A rover's gripper hangs from two 4 mm cross shafts behind an upright beam, 24 mm wide. One bracket design must hold either shaft. It screws to the beam's rear face through two M4 holes, 16 mm apart. Measured from that face and from the line of those holes, the upper shaft lies 24 mm back and 8 mm up; the lower one lies 16 mm back and 8 mm up from its own pair. Two more M4 screws, 16 mm above the lower pair, pass through that bracket and the beam into the gripper's servo. The upper shaft turns in two pressed-in polymer bushes, 5.5 mm in diameter with 0.75 mm flanges, between arm plates 32 mm apart. Each shaft loads its bracket with up to about 8 N. The lower bracket also lands on a metal stop with about 20 N. Pupils reuse the part on an 8 mm grid of M4 holes. Make 40,000 a year for indoor use.

Two shafts at different places, one bracket: a U with a full 3 x 3 grid of holes in its web and in both walls does it. The lower shaft uses a plain 4.1 mm hole. For the upper one, a corner hole in each wall, 24 mm from the web's face, is opened to 5.5 mm for the bush. That leaves 1.25 mm of metal to the nearest edge, enough for 8 N.

The U is 30 mm wide outside. With both bush flanges it measures 31.5 mm, so it runs between the arm plates with 0.25 mm on each side.

The loads are small, so 1.5 mm 5052 is enough. It is stamped: the strip carries the web while one station folds both walls, which keeps their holes in line.

CAD program (build123d, mm):

```python
"""U bracket. z = 0 is the web's face on the beam; z points back and y up.
The upper bracket's pair of screws sits in the web's middle row, y = 0; the lower one's first pair in the row below.
One corner hole of each wall takes a bush for the upper shaft."""

import math
from build123d import *

grid = 8
hole_d = 4.1  # M4 clearance
strip_w = 3 * grid
thin_t = 1.5
corner_r = 2
u_w = 30
wrist_bush_d = 5.5


def sin(a):
    return math.sin(math.radians(a))


def cos(a):
    return math.cos(math.radians(a))


def spots(columns, rows):
    return [(x, y) for x in columns for y in rows]


three = (-grid, 0, grid)


def bend(start, width, angle, t):
    """The bend that leaves a sheet along the x of start and turns toward its z, and the plane of the next leg."""
    centre, x, z = start.origin + start.z_dir * 2 * t, start.x_dir, start.z_dir
    with BuildPart() as knee:
        with BuildSketch(Plane(start.origin + z * t / 2, start.y_dir, x)):
            Rectangle(width, t)
        revolve(axis=Axis(centre, -start.y_dir), revolution_arc=angle)
    inward = z * cos(angle) - x * sin(angle)
    return knee.part, Plane(centre - inward * 2 * t, x * cos(angle) + z * sin(angle), inward)


def leg(length, width, holes, radius=corner_r, d=hole_d):
    """A pierced leg from x = 0, with its far corners rounded."""
    with BuildSketch() as face:
        Rectangle(length, width, align=(Align.MIN, Align.CENTER))
        fillet(face.vertices().group_by(Axis.X)[-1], radius)
        with Locations(*holes):
            Circle(d / 2, mode=Mode.SUBTRACT)
    return face.sketch


back = 2 * thin_t
with BuildPart() as part:
    with BuildSketch():
        Rectangle(u_w - 2 * back, strip_w)
        with Locations(*spots(three, three)):
            Circle(hole_d / 2, mode=Mode.SUBTRACT)
    extrude(amount=thin_t)
    for side in (1, -1):
        knee, wall = bend(Plane((side * (u_w / 2 - back), 0, 0), (side, 0, 0), (0, 0, 1)), strip_w, 90, thin_t)
        add(knee)
        with BuildSketch(wall):
            add(leg(3.5 * grid - back, strip_w, spots([k * grid - back for k in (1, 2, 3)], three)))
            with Locations((3 * grid - back, side * grid)):
                Circle(wrist_bush_d / 2, mode=Mode.SUBTRACT)
        extrude(amount=thin_t)

result = part.part
```
